On a thermal fogger, a stainless muzzle tube surrounds the flame and must come off for cleaning. This part ends the tube and holds it to the barrel's base. The tube is 51 mm across with a 1.5 mm wall, 536 mm long, and weighs 1 kg. The base is a flat disc with an upstanding rim of 106 mm inner diameter, and has four M4 screws on an 88 mm circle, at 45° to the vertical. A coil with supports 47.2 mm across stays on the base while the tube is drawn off over it. A sheet metal guard's foot lies on top, under the same screws. Metal near the burner reaches about 400 °C, and ruts load everything to 2 g. Twenty a year are made.

Heat and the weld to a stainless tube decide the material: 304, laser-cut from 2 mm sheet, with no paint to burn off.

The tube stands on the flange's face and is welded there. The bore is 48 mm, equal to the tube's inside, so there is no step to catch the 47.2 mm coil supports as the tube is drawn off.

The outer diameter is 102 mm. That leaves 2 mm to the rim all round and 4.75 mm of metal outside the screw holes. The four holes are 4.5 mm, so the screws drop in without exact alignment.

At 2 g the tube's 20 N acts 268 mm out, a moment of 5.4 N m. The screw rows are 62 mm apart, so each screw takes about 43 N. Over the 18.5 mm from screw to tube, a strip 20 mm wide sees 43 × 18.5 / (20 × 2² / 6) = 60 MPa, which is modest for 304 even when hot.

The model, in build123d:

```python
"""Muzzle flange."""

from functools import cache
from math import cos, radians, sin
from build123d import *

CLEAR = {3: 3.4, 4: 4.5, 5: 5.5, 6: 6.6, 8: 8.5}  # clearance holes; tapped holes stand at the thread's size
END_T = 2
BARREL_PCD = 88
COLLAR = (110, 2, 16)
MUZZLE = (51, 1.5, 536)
CUT = Mode.SUBTRACT


def polar(r, angle):
    return r * cos(radians(angle)), r * sin(radians(angle))


def circle_of(d, count, start=0):
    return [polar(d / 2, start + 360 * k / count) for k in range(count)]


def rounds(points, d):
    """Round holes in the sketch that is being built."""
    with Locations(*points):
        Circle(d / 2, mode=CUT)


BARREL_SCREWS = circle_of(BARREL_PCD, 4, 45)


def tube_flange(bore):
    """The barrel's four screws hold this flange and the guard's foot on it: with them out, guard and muzzle tube come off the coil."""
    with BuildPart() as flange:
        with BuildSketch():
            Circle(COLLAR[0] / 2 - 4)
            rounds([(0, 0)], bore)
            rounds(BARREL_SCREWS, CLEAR[4])
        extrude(amount=END_T)
    return flange.part


@cache
def make_muzzle_flange():
    return tube_flange(MUZZLE[0] - 2 * MUZZLE[1])


result = make_muzzle_flange()
```
